This is the straight member between a robot's shoulder and elbow. At each end it goes over a round spigot, 80.88 mm in diameter and 20 mm long, and butts against a collar 90 mm across. The two collar faces are 282.3 mm apart; take the lower one as datum. Each spigot has a hole for a 3 mm cross pin, 6 mm from its collar. Both holes face the same way, and they set the two ends in line.

The lower collar stands 71 mm from the shoulder axis. Bending reaches 257 N m in an emergency stop. Stiffness matters more: with 49 N at the tool, 912 mm from the shoulder axis, this member may add at most 0.2 mm of sag. Power and signal wires run inside. It should not stand out past the collars. We need 3,000 a year, for workshop air with some splashing.

Sag sets the section, so I use a round tube nearly as wide as the collars: 86 mm outside with a 3 mm wall, in 6061-T6. Its second moment is 674,000 mm⁴, and 49 N at the tool adds about 0.15 mm. A 60 × 3 tube would give about 0.46 mm and fail.

The tube is sawn from drawn or extruded stock, and only its ends are machined. Each end is bored to 81.0 mm over 21 mm, which leaves 0.12 mm on the diameter for adhesive and 1 mm beyond the spigot's end. A small chamfer leads the spigot in. The wall there is 2.5 mm, and 257 N m gives 19 MPa.

The 3 mm holes, 6 mm from each end and in one line, take the cross pins. These clock the two ends while the bond is wet and back it up afterwards. The tube weighs about 0.58 kg and is anodised.

The part in build123d (millimetres):

```python
"""Upper tube."""

from math import cos, radians, sin
from types import SimpleNamespace
from build123d import *

SHOULDER_OFFSET = 135.85
UPPER_ARM = 425
RATIO = 101
TORQUE_CONSTANT = 0.135  # N m an amp, of the joint's motor
LEAD_IN = 0.4
SLANT = 23
GASKET_GAP = 1.3
REGISTER = 0.5
TUBE_STOP = 1
PLATE = 6
BOARD = 1.6
LOW_POST = 8
MID_POST = 15
TOP_POST = 6
TALL_POST = 18
STAR = 1.5
STAR_PLAY = 0.65
WASHER = 0.8
LINING = 0.5
DISC_SPRINGS = 3
SHIM = 0.5
STROKE = 2.5
PIN_LONG = 7.5
PIN_HOLLOW = 5
PIN_INSET = 2.2
ROD_TIP_D = 1.5
SPRING_FITTED = 5.5
HEAD_ANGLE = 258
HEAD = (10, 20, 7)
READER_ANGLE = 204
READER = 2.5
READER_GAP = 0.6
MAGNET_GRIP = 4
MAGNET = 3.5


def joint_size(**sizes):
    """A joint size, with the levels of its stack along z."""
    j = SimpleNamespace(**sizes)
    j.port = j.step - j.out
    j.nose = j.seam - j.out
    j.gear = j.flange - j.out
    j.seat = j.gear + j.gear_long
    j.floor = j.seat + j.ledge
    j.front = j.seat + j.seal_wide + j.lip
    j.rotor = j.front + j.bearing_wide + 2.5
    j.stator = j.rotor + 2
    j.rear = j.stator + j.stack + j.winding + 1
    j.sleeve = j.rear + j.spigot
    j.deck = j.sleeve + PLATE
    j.clutch = j.deck + 0.5
    j.star = j.clutch + WASHER + LINING
    j.spring = j.star + STAR + LINING + WASHER
    j.disc_high = j.disc_thick + j.dish
    j.clip = j.spring + DISC_SPRINGS * j.disc_high + SHIM
    j.pin = j.star - (STROKE - STAR) / 2 - PIN_LONG
    j.pin_floor = j.pin + PIN_HOLLOW - SPRING_FITTED
    j.pin_r, j.star_r = j.brake_r - PIN_INSET, j.brake_r - ROD_TIP_D / 2 - STAR_PLAY
    j.board = j.deck + LOW_POST
    j.parts = j.board + BOARD
    j.cover = j.parts + MID_POST
    j.generator = j.gear + 3.5
    j.shaft_nose, j.shaft_tail = j.gear + 0.5, j.board + 8
    j.magnet = j.cover - READER - READER_GAP - MAGNET
    j.tube_long = j.magnet + MAGNET_GRIP + j.out - TUBE_STOP
    j.cap = j.mouth + GASKET_GAP / cos(radians(SLANT))
    j.register_r = j.r - REGISTER
    j.amps, j.peak_amps = (round(torque / RATIO / j.efficiency / TORQUE_CONSTANT, 1) for torque in (j.rated, j.peak))
    j.head_r = j.disc_r - 3.4 + HEAD[0] / 2
    j.reader_r, j.reader_screws = j.magnet_r + 3, 2 * j.magnet_r + 1
    for ref, angle in (("J6", j.brake_plug), ("J7", READER_ANGLE), ("J8", HEAD_ANGLE)):
        j.plugs[ref] = (j.plug_r * cos(radians(angle)), j.plug_r * sin(radians(angle)), angle)
    j.coupling_angles = [360 / (j.couplings + 2) * k + side for side in (0, 180) for k in range(1, j.couplings // 2 + 1)]
    return j


LARGE = joint_size(
    name="Large", r=58, out=71.5, step=SHOULDER_OFFSET, seam=8, flat=24, mouth=35,
    cap_wall=2.5, skirt=52, skirt_r=57, skirt_tilt=12.5, top=63, crown_r=47, crown_tilt=5, crown_shift=6,
    post_r=50, posts={45: TALL_POST, 135: TOP_POST, 225: TOP_POST, 315: TALL_POST},
    screw=4, couplings=10, coupling_screw=12, coupling_r=50, port_screw=16,
    inner_r=54, port_r=45, pilot_r=42.5, relief_r=53, port_ring=9, port_thread=10.5, keyhole=9, twist=10,
    flange=7, flange_hub_r=44.5, ledge=13.5, web=6, hub_r=23, sleeve_r=46.5, rib=10,
    gear_size=25, gear_r=55, gear_long=34, gear_ring=22, gear_screws=12, gear_screw_r=51, gear_screw=30, race_r=44,
    spline_r=42.5, spline_wide=10, pitch_r=31.8, outputs=16, output_r=38.5, output_screw=25, generator_long=10.5,
    seal_r=16, seal_wide=4, lip=1.5, bearing="6805", journal_r=12.5, inner_ring_r=14.4, bearing_r=18.5, bearing_wide=7,
    stator_r=42.5, stack=13, winding=5.5, gap_r=31.5, stator_rim=2.2, rotor_r=15, collar_r=17,
    end_r=11, groove_r=10.5, clip_thick=1.2, clip_lug=4.2, shaft_bore_r=7, tube_r=6, tube_wall=1, tube_seal_r=9, tube_seal_wide=3, bundle=3.7,
    spigot=3, plate_r=53.3, plate_flat=46.5, plate_screw_r=49, plate_screw=12, board_r=53, board_hole=32, brake_r=32, star_hub_r=20.5,
    disc_hub_r=15, disc_r=20, magnet_r=14, cover_r=35, cover_flat=27, cover_hole_r=10,
    plugs={"J1": (40, 2.4, 270), "J2": (40, -8, 270), "J3": (38, -24.5, 90), "J4": (39, -18, 90), "J5": (39, 16.5, 0), "J9": (31.4, -13, 0)}, plug_r=39, brake_plug=78,
    free={"J1": 57, "J2": 57, "J3": 68, "J4": 47, "J5": 76, "J6": 17, "J7": 28, "J8": 28, "J9": 52, "tube": 127}, arch=28, motor_arch=28, phase_wire="AWG18",
    lining_r=20, lining_bore=32, disc_d=34.6, disc_bore=22.4, disc_thick=0.5, disc_free=1.2, dish=0.2, disc_newtons=118, shim_r=15, waves=5, wave_thick=0.4, wave_newtons=150,
    rated=100, peak=150, torque=1.4, efficiency=0.75, fuse=12)
UPPER_R = 43
UPPER_WALL = 3
TUBE_SKIM = 0.5
LAP = 20
CROSS_PIN, CROSS_PIN_LONG, CROSS_PIN_AT = 3, 6, 6  # clocks each bonded end of a tube, and backs the bond up
TUBE_COLLAR = 7
UPPER_TUBE = UPPER_ARM - 2 * (LARGE.port + TUBE_COLLAR)


def broken(corners):
    """A half section (r, z); a third number breaks that corner."""
    points = []
    for k, (r, z, *edge) in enumerate(corners):
        for other in (corners[k - 1], corners[(k + 1) % len(corners)]) if edge else ():
            way = Vector(other[0] - r, other[1] - z).normalized() * edge[0]
            points.append((r + way.X, z + way.Y))
        if not edge:
            points.append((r, z))
    return points


def half_section(corners):
    with BuildSketch(Plane.XZ) as sketch:
        Polygon(*broken(corners), align=None)
    return sketch.sketch


def cross_pin_place(r, z, angle=0):
    return Rot(0, 0, angle) * Pos(r, 0, z) * Rot(0, 90, 0)


UPPER_TUBE_PINS = [cross_pin_place(UPPER_R, z) for z in (CROSS_PIN_AT, UPPER_TUBE - CROSS_PIN_AT)]


def cut_cross_pins(*places):
    with Locations(*places):
        Hole(CROSS_PIN / 2, CROSS_PIN_LONG + 1)


def tube_section(r, wall, long):
    seat_r, deep = r - wall + TUBE_SKIM, LAP + 1
    return [(seat_r, 0, LEAD_IN), (r, 0), (r, long), (seat_r, long, LEAD_IN), (seat_r, long - deep), (r - wall, long - deep - 1), (r - wall, deep + 1), (seat_r, deep)]


with BuildPart() as tube:
    revolve(half_section(tube_section(UPPER_R, UPPER_WALL, UPPER_TUBE)))
    cut_cross_pins(*UPPER_TUBE_PINS)

result = tube.part
```
